A standard servo turns a long flipper blade, and a blow on the blade would bend its shaft. Design the support that takes the bending instead.

Datum: the shaft axis and the top face of the servo's tabs. The tab holes are at 49.5 x 10 mm, their middle 10 mm behind the shaft. The case has a shoulder 7.3 mm up, a gear cover of 36.4 x 16.6 mm to 9.8 mm, and a round boss of 13 mm to 10.7 mm. It is 40 mm long between the tabs, and a rib 1.4 mm wide and up to 2.5 mm high stands along the middle of each tab.

A hub with a 12 mm journal sits on the spline, from 11 mm up to its 32 mm flange at 23.3 mm. The blade takes 12 N sideways, 268 mm up. Screws come from below, through a bracket and the tabs.

It works in pools and lakes. We need four a year.

Two 12 x 21 x 5 mm ball bearings fit in the 12.3 mm under the hub's flange, with a 1.5 mm spacer between their outer rings. Their centres are 6.5 mm apart, so the blow loads the outer one with 12 x 254 / 6.5 = 469 N. The seats must stay true to hundredths of a millimetre under that, so the block is 6061-T6, milled from both sides.

The seat is 20.99 mm, a light press, in a boss 23.6 mm across. A relief under the inner bearing leaves its inner ring free.

The bearings must line up with the spline. A 13.1 mm bore fits over the servo's boss and centres the block to 0.05 mm. The hub then goes through both bearings onto the spline and brings the block true; only after that are its screws tightened.

The body is 57 x 24 x 10 mm. Four posts, 7.8 mm high, stand on the tabs and are tapped M3 from below. A pocket 2.2 mm deep clears the gear cover by 0.2 mm. The end and sides also carry small blind holes.

The model, in CadQuery:

```python
"""Bearing block. Stands on the pitch servo's tabs, centred on its boss; its pair of bearings takes the blade's bending moment off the servo's shaft.
The shaft's axis is x = y = 0; z = 0 lies 20.2 mm below the top face of the tabs."""

import cadquery as cq

LEAD_IN = 0.3
SERVO_L = 40
SERVO_AXIS = 10
SERVO_MID = SERVO_AXIS - SERVO_L / 2
TAB_Z = 24.3
TAB_T = 2.4
TAB_PITCH = (49.5, 10)
BOSS_D = 13
PITCH_SERVO_Z = -6.5
BLOCK_L, BLOCK_W, BLOCK_Z, BLOCK_T = 57, 24, 28, 10
POST_Z = PITCH_SERVO_Z + TAB_Z + TAB_T
POST_L, POST_W, POST_GAP, POST_THREAD, POST_DRILL = 7.7, 7, 4.4, 6.5, 8.5
BLOCK_POCKET, BLOCK_POCKET_R = (38, 18.6, 2.2), 2.5                  # clears the servo's gear cover
BLOCK_SCOOP_R, BLOCK_SCOOP_DEPTH = 5.5, 5
BLOCK_FRONT = SERVO_MID + BLOCK_L / 2
BLOCK_HOLE_Z = BLOCK_Z + BLOCK_T / 2 + 0.5
END_HOLE_D, END_HOLE_Y, END_HOLE_DEPTH, END_HOLE_MOUTH = 3.3, 8.3, 3.5, 4.5
SMALL_HOLE_D, SMALL_HOLE_DEPTH, SIDE_HOLES_X, TOP_HOLE = 2.5, 2, (11.7, -17.5), (10.5, 9)
BEARING_D = 21
BEARING_W = 5
BEARING_LAND = 18.5
SEAT_D = BEARING_D - 0.01
BEARING_Z, BEARING_BOSS_D = 31.5, 23.6
SPACER_L = 1.5
BEARINGS = (BEARING_Z, BEARING_Z + BEARING_W + SPACER_L)
BEARING_TOP = BEARINGS[1] + BEARING_W
BLOCK_PILOT, RING_RELIEF = BOSS_D + 0.1, 0.4                         # centres the block on the servo's boss

top = BLOCK_Z + BLOCK_T
block_base = cq.Workplane("XY", origin=(SERVO_MID, 0, BLOCK_Z))
post_base = cq.Workplane("XY", origin=(SERVO_MID, 0, POST_Z))

# Block on four posts, with the bearings' boss on top
posts = (
    post_base.rarray(BLOCK_L - POST_L, POST_GAP + POST_W, 2, 2)
    .rect(POST_L, POST_W)
    .extrude(BLOCK_Z - POST_Z)
)
boss = cq.Workplane("XY", origin=(0, 0, top)).circle(BEARING_BOSS_D / 2).extrude(BEARING_TOP - top)
body = block_base.box(BLOCK_L, BLOCK_W, BLOCK_T, centered=(True, True, False)).union(posts).union(boss)

# Stepped screw holes in the posts
for d, depth in ((3, POST_THREAD), (2.5, POST_DRILL)):
    body = body.cut(post_base.rarray(*TAB_PITCH, 2, 2).circle(d / 2).extrude(depth))

# Pocket in the underside
pocket = block_base.box(*BLOCK_POCKET, centered=(True, True, False)).edges("|Z").fillet(BLOCK_POCKET_R)
body = body.cut(pocket)

# Pilot, ring relief and bearing seat, with a lead-in at each mouth
pilot_z = BLOCK_Z + BLOCK_POCKET[2]
bore = (
    cq.Workplane("XZ")
    .polyline([
        (0, pilot_z),
        (BLOCK_PILOT / 2 + LEAD_IN, pilot_z),
        (BLOCK_PILOT / 2, pilot_z + LEAD_IN),
        (BLOCK_PILOT / 2, BEARING_Z - RING_RELIEF),
        (BEARING_LAND / 2, BEARING_Z - RING_RELIEF),
        (BEARING_LAND / 2, BEARING_Z),
        (SEAT_D / 2, BEARING_Z),
        (SEAT_D / 2, BEARING_TOP - LEAD_IN),
        (SEAT_D / 2 + LEAD_IN, BEARING_TOP),
        (0, BEARING_TOP),
    ])
    .close()
    .revolve(360, (0, 0), (0, 1))
)
body = body.cut(bore)

# Scoop in the front edge
scoop = cq.Workplane("XY", origin=(BLOCK_FRONT, 0, top)).circle(BLOCK_SCOOP_R).extrude(-BLOCK_SCOOP_DEPTH)
body = body.cut(scoop)

# Countersunk holes in the front end
body = (
    body.copyWorkplane(cq.Workplane("YZ", origin=(BLOCK_FRONT, 0, BLOCK_HOLE_Z)))
    .pushPoints([(-END_HOLE_Y, 0), (END_HOLE_Y, 0)])
    .cskHole(END_HOLE_D, END_HOLE_MOUTH, 90, depth=END_HOLE_DEPTH)
)

# Small holes in the top and the sides
top_holes = (
    cq.Workplane("XY", origin=(0, 0, top))
    .pushPoints([(TOP_HOLE[0], -TOP_HOLE[1]), TOP_HOLE])
    .circle(SMALL_HOLE_D / 2)
    .extrude(-SMALL_HOLE_DEPTH)
)
side_holes = (
    cq.Workplane("XZ", origin=(0, -BLOCK_W / 2, BLOCK_HOLE_Z))
    .pushPoints([(x, 0) for x in SIDE_HOLES_X])
    .circle(SMALL_HOLE_D / 2)
    .extrude(-SMALL_HOLE_DEPTH)
)
body = body.cut(top_holes).cut(side_holes).cut(side_holes.mirror("XZ"))

result = body
```
